The cutting head needs a backbone on top of its 2.5 mm shroud. The datum is the driven spindle's axis at the shroud's upper face; x runs toward the second spindle.

- The second spindle is at x = 620. It must slide 20 mm inward and 3 mm outward to fit and tension the belt.
- Each spindle needs a 44 mm opening and has four M8 threads on a 44 x 100 mm rectangle, the 44 along x. The driven one also has 8 mm dowels at x = ±54.
- A 10 mm plate, 162 mm wide, carries motor and arm. Its underside is 90 mm up, from x = -85 to 288.
- Belt covers, 158 mm wide inside, reach from x = -238 to 846. Their M6 screws sit 32 mm up on both sides, at x = -206, 183, 243 and 818.

Knocks on the head's far end bend it with 500 N·m just beyond the motor plate. 150 a year.

A folded channel stiffens the thin shroud and walls in the belt at the same time. It is 3 mm S235, laser-cut and bent up on both sides, 157.4 mm wide so that the covers slide over with 0.3 mm a side. At 1,072 mm long it ends 6 mm short of the covers at each end.

The walls are 50 mm high. At the far end of the motor plate 500 N·m then gives about 120 MPa at their top edges, half of yield.

Along the motor plate both walls rise in ears to 90 mm, where the plate is welded on. Cutting them in the same blank saves brackets, and their sloping ends spread the load.

The floor has round holes for the driven spindle and slots for the sliding one. The dowel holes are reamed after welding, because heat moves them. Eight 8.75 mm holes take M6 clinch nuts, since 3 mm sheet is too thin for lasting threads.

The part in CadQuery (millimetres):

```python
"""Head channel. Here the driven spindle's axis stands at x = -208, y = 0, and the shroud's upper face at z = -194."""

import cadquery as cq

SIDES = (1, -1)
CLEAR = {3: 3.4, 4: 4.5, 5: 5.5, 6: 6.6, 8: 9, 10: 11, 12: 13.5}  # ISO 273 clearance holes
NUT_HOLE = {6: 8.75, 8: 10.5}  # for M6 clinch nuts and M8 weld nuts, which give thin plate its threads
HEAD_MID = 102
SPINDLE_PITCH = 620
SPINDLE_X = (HEAD_MID - SPINDLE_PITCH / 2, HEAD_MID + SPINDLE_PITCH / 2)
SHROUD_Z = -194
COVER_X = (-446, 638)
COVER_W = 162
COVER_Z = -94
COVER_T = 2
COVER_SCREW_X, COVER_SCREW_Z = (-414, -25, 35, 610), -162
CHANNEL_T, CHANNEL_H = 3, 50
CHANNEL_W = COVER_W - 2 * COVER_T - 0.6
BRIDGE_T = 10
POST_PLATE_L = 160
RISER_L = 170
HOUSING_SCREW_PITCH = (44, 100)
SPINDLE_HOLE = 44
HEAD_DOWEL = (8, 20)
HOUSING_DOWELS = [(s * 54, 0) for s in SIDES]
BELT_IN, BELT_OUT = 20, 3  # the idle spindle slides in so far to take the belt over the pulleys' flanges, and out to tension it

BRIDGE_Z, BRIDGE_X = COVER_Z - BRIDGE_T, (SPINDLE_X[0] - RISER_L / 2, POST_PLATE_L / 2)


def spindle_holes():
    """The driven spindle is dowelled; the idle spindle's holes are slots."""
    driven, idle = SPINDLE_X
    travel = BELT_IN + BELT_OUT
    round_holes = (
        cq.Workplane("XY", origin=(driven, 0, SHROUD_Z))
        .circle(SPINDLE_HOLE / 2)
        .rarray(*HOUSING_SCREW_PITCH, 2, 2)
        .circle(CLEAR[8] / 2)
        .pushPoints(HOUSING_DOWELS)
        .circle(HEAD_DOWEL[0] / 2)
        .extrude(CHANNEL_T)
    )
    slots = (
        cq.Workplane("XY", origin=(idle + (BELT_OUT - BELT_IN) / 2, 0, SHROUD_Z))
        .slot2D(travel + SPINDLE_HOLE, SPINDLE_HOLE)
        .rarray(*HOUSING_SCREW_PITCH, 2, 2)
        .slot2D(travel + CLEAR[8], CLEAR[8])
        .extrude(CHANNEL_T)
    )
    return round_holes, slots


y, top, (left, right) = CHANNEL_W / 2, SHROUD_Z + CHANNEL_H, (COVER_X[0] + 6, COVER_X[1] - 6)


def trough(w, z, r):
    """A block from z up to the channel's top, with its long lower edges rounded."""
    return (
        cq.Workplane("XY", origin=((left + right) / 2, 0, z))
        .box(right - left, w, top - z, centered=(True, True, False))
        .edges("|X and <Z")
        .fillet(r)
    )


channel = trough(CHANNEL_W, SHROUD_Z, 2 * CHANNEL_T).cut(
    trough(CHANNEL_W - 2 * CHANNEL_T, SHROUD_Z + CHANNEL_T, CHANNEL_T)
)

for s in SIDES:
    ear = (
        cq.Workplane("XZ", origin=(0, s * (y - CHANNEL_T / 2), 0))
        .polyline([(BRIDGE_X[0] - 40, top), (BRIDGE_X[1] + 40, top), (BRIDGE_X[1], BRIDGE_Z), (BRIDGE_X[0], BRIDGE_Z)])
        .close()
        .extrude(CHANNEL_T / 2, both=True)
    )
    channel = channel.union(ear)

for holes in spindle_holes():
    channel = channel.cut(holes)

cover_screws = (
    cq.Workplane("XZ")
    .pushPoints([(x, COVER_SCREW_Z) for x in COVER_SCREW_X])
    .circle(NUT_HOLE[6] / 2)
    .extrude(y, both=True)
)

result = channel.cut(cover_screws)
```
